- Sets the height of a fixed jaw on a panel gripper, so that its clamp shuts 0.5 closer than the 1 mm sheet is thick.
- Datum: the middle of the jaw's upper end.
- Below: the jaw, 40 × 25, with two M8 threads 22 apart along its length.
- Above: the flat underside of a 50 mm square tube. Two M8 screws come down through it into the jaw.
- Nominal gap 3 mm, to be set in steps of 0.1 when the gripper is tried on a master panel.
- Load: about 1.1 kN pressing the jaw upward.
- Weld shop, bare metal not wanted.
- 40 a year.

Frame and jaw together can't be made true to a tenth, so the gap is filled at assembly. The shim is a pack of steel leaves from 0.1 to 1 mm, 3 mm in all. Leaves can be taken out as well as added.

Each leaf has the jaw's own outline, 40 × 25 with corners of radius 2, so the jaw is backed over its full end and nothing stands out to catch the panel. Two 9 mm holes, 22 apart, clear the M8 screws and leave 4.5 mm to the short ends. The area left is about 870 mm², so 1.1 kN presses it with 1.3 MPa.

Steel doesn't creep under the screws, which would lose the setting. The leaves are cut by laser, tumbled so that no burr falsifies the height, and zinc-plated.

CAD program (CadQuery, mm):

```python
"""Jaw shim. z = 0 is the middle of its thickness, 1.5 above the jaw's upper end."""

import cadquery as cq

CLEAR = {4: 4.5, 5: 5.5, 6: 6.6, 8: 9, 10: 11, 12: 13, 16: 17}
SHIM_T = 3  # every shim is a pack of leaves from 0.1 to 1, made up at assembly and drawn as one
JAW = (40, 25)
JAW_PITCH = 22
SIDES = (1, -1)


def pair(pitch, x=0, y=0):
    return [(x + k * pitch / 2, y) for k in SIDES]


def plate(a, b, r, thickness, *holes):
    """A flat piece about z = 0; holes are (diameter, centres)."""
    piece = cq.Workplane("XY").box(a, b, thickness).edges("|Z").fillet(r)
    for d, centres in holes:
        piece = piece.cut(
            cq.Workplane("XY").pushPoints(centres).circle(d / 2).extrude(thickness, both=True)
        )
    return piece


result = plate(*JAW, 2, SHIM_T, (CLEAR[8], pair(JAW_PITCH)))
```
